We need the chin of a drone's nose, 20,000 a year. It closes the electronics from below and carries a small camera.

Datum: the front frame's underside, at the middle of its front wall; x right, y forward, z up. The frame has M4 threads in its underside at (±85, 7) and (±85, -120). The hood meets this shell at z 84. A separate front cover, its rim 216 wide and 112 high, sits on the nose centred at y 170, z 51. It brings two lamps and a stereo camera, whose leads run back into the nose, and 2.9 mm screws at x ±116.

The camera's mount hangs from the shell at y 135. It has M3 threads at x ±16 and two leads in its middle, and weighs 85 g; bumps reach 3 g. Boards and plugs fill the space up to 90 mm each side and 130 mm forward. Landing legs need everything beyond x ±185 at y -114.

The camera pulls with only 0.085 x 3 x 9.81 = 2.5 N, so a 2.4 mm ASA skin carries it directly, with two screw holes and a 12 mm hole for the leads.

In front of the frame the shell is a tub up to the hood's seam. Behind, it is cut down to a shallow pan that runs on under the frame, 20 mm deep, so four M4 screws can hold it at both ends. Each sits in a well that brings the skin up to the frame and hides the head. The shell is 332 mm wide at its widest, which clears the legs.

The front wall opens from just above the datum to the seam, for the leads of the lamps and the stereo camera in the cover. Upright ribs at x ±116 take the cover's screws. Their pilot holes run forward, across the mould's draw, so they are drilled after moulding. The openings' edges lean to let the mould shut.

The part in CadQuery (millimetres):

```python
"""Nose bottom shell, laid out from the aircraft's origin: the brief's datum lies at (0, 385, 356)."""

import math
import cadquery as cq

SIDES = (1, -1)
SHUT_OFF = 3  # the lean of an opening's edge, where cavity and core shut on each other
CLEAR = {2.5: 2.9, 3: 3.4, 4: 4.5, 5: 5.5, 6: 6.6}  # ISO 273 medium


def tan(degrees):
    return math.tan(math.radians(degrees))


def prism(x0, x1, y0, y1, z0, z1, draft):
    """A rectangular block from z0 to z1; with draft it narrows on the way."""
    grow = -2 * abs(z1 - z0) * tan(draft)
    return (
        cq.Workplane("XY", origin=((x0 + x1) / 2, (y0 + y1) / 2, z0))
        .rect(x1 - x0, y1 - y0)
        .workplane(offset=z1 - z0)
        .rect(x1 - x0 + grow, y1 - y0 + grow)
        .loft(ruled=True)
    )


def blend(body, other, radius):
    """Takes another body away from the one being built, with a fillet where their skins meet."""
    skins = body.val().Shells() + other.val().Shells()

    def is_root(edge):
        middle = cq.Vertex.makeVertex(*edge.positionAt(0.5).toTuple())
        return all(middle.distance(part) < 1e-3 for part in skins)

    return body.cut(other).edges().filter(is_root).fillet(radius)


def faceted(facets, radius, inset=0):
    """A convex body, symmetric in x, behind facets (point, outward normal), its edges rounded; inset gives the inside of a wall."""
    body = cq.Workplane("XY", origin=(0, 400, 400)).box(600, 600, 600)
    for (x, y, z), (nx, ny, nz) in facets:
        for side in SIDES if nx else (1,):
            out = cq.Vector(side * nx, ny, nz).normalized()
            plane = cq.Plane(cq.Vector(side * x, y, z) - out * radius, normal=out)
            body = body.cut(cq.Workplane(plane).rect(3000, 3000).extrude(1500))
    wall = body.solids().val().shell([], radius - inset)
    outside = max(wall.Shells(), key=lambda s: s.Area())
    return cq.Workplane(obj=cq.Solid.makeSolid(outside))


HAT_BRIM = 356
HAT_BACK = 272
HAT_FRONT = 385
CHIN_SCREWS = [(side * 85, y) for y in (HAT_BACK - 7, HAT_FRONT + 7) for side in SIDES]
SHELL_WALL, SHELL_EDGE = 2.4, 9
NOSE_SEAM = 440
NOSE_CHIN = 336
NOSE_END = 556
NOSE_NOTCH = 391
NOSE_SIDE = (166, 300, NOSE_SEAM)
NOSE_BOTTOM = [(NOSE_SIDE, (1, 0.11, -0.05)), ((0, NOSE_END, NOSE_SEAM), (0, 1, -0.03)), ((0, 0, NOSE_CHIN), (0, 0, -1)),
               ((142, 300, NOSE_CHIN), (0.7, 0.08, -0.7)), ((0, 220, 0), (0, -1, 0)), ((0, 0, NOSE_SEAM + 20), (0, 0, 1))]
HATCH_HALF = 100
HATCH_SILL = 358
HATCH = cq.Plane((0, NOSE_END, NOSE_SEAM), xDir=(-1, 0, 0), normal=NOSE_BOTTOM[1][1])  # y up, z forward
HATCH_SCREWS = (116, -116)
GIMBAL = (0, 520, NOSE_CHIN)
GIMBAL_SCREWS = (16, -16)
WELL_MOUTH = 320  # a height beyond the shell


def skin(facets, inset):
    """A shell's body with its screw wells sunk in."""
    body = faceted(facets, SHELL_EDGE, inset)
    top = HAT_BRIM - (SHELL_WALL - inset)
    depth = top - WELL_MOUTH
    radius = (8.6 + 1.6 * inset) / 2
    for x, y in CHIN_SCREWS:
        well = cq.Workplane(
            obj=cq.Solid.makeCone(radius, radius + depth * tan(1), depth, cq.Vector(x, y, top), cq.Vector(0, 0, -1))
        )
        if inset:
            body = blend(body, well, inset / 3)
        else:
            body = body.cut(well.faces(">Z").edges().fillet(SHELL_WALL / 4))
    return body


# the inside of the shell
room = skin(NOSE_BOTTOM, SHELL_WALL)
for x in HATCH_SCREWS:  # ribs for the cover's screws
    rib = prism(x - 2.5, x + 2.5, NOSE_END - 9, 600, NOSE_SEAM - 26, NOSE_CHIN - 1, -0.6)
    room = blend(room, rib, SHELL_WALL / 3)

shell = skin(NOSE_BOTTOM, 0).cut(room)
shell = shell.cut(cq.Workplane("XY", origin=(0, 400, NOSE_SEAM)).rect(600, 600).extrude(100))

# The open back, under the frame, and behind the front cover.
shell = (
    shell
    .cut(prism(-250, 250, 200, 252, NOSE_CHIN, NOSE_SEAM + 1, -SHUT_OFF))
    .cut(prism(-250, 250, 200, NOSE_NOTCH - 6, HAT_BRIM, NOSE_SEAM + 1, -4))
    .cut(prism(10 - HATCH_HALF, HATCH_HALF - 10, 540, 600, HATCH_SILL, NOSE_SEAM + 1, -7))
)

# screw holes in the wells
shell = shell.cut(
    cq.Workplane("XY", origin=(0, 0, HAT_BRIM))
    .pushPoints(CHIN_SCREWS)
    .circle(CLEAR[4] / 2)
    .extrude(WELL_MOUTH - HAT_BRIM)
)

# the gimbal's cable hole and screws
for x, d in ((0, 12), *[(x, CLEAR[3]) for x in GIMBAL_SCREWS]):
    shell = shell.cut(cq.Workplane("XY", origin=GIMBAL).center(x, 0).circle(d / 2).extrude(SHELL_WALL))

# the front cover's screws
shell = shell.cut(
    cq.Workplane(HATCH)
    .workplane(offset=0.5)
    .pushPoints([(x, -33) for x in HATCH_SCREWS])
    .circle(2.3 / 2)
    .extrude(-11.5)
)

result = shell
```
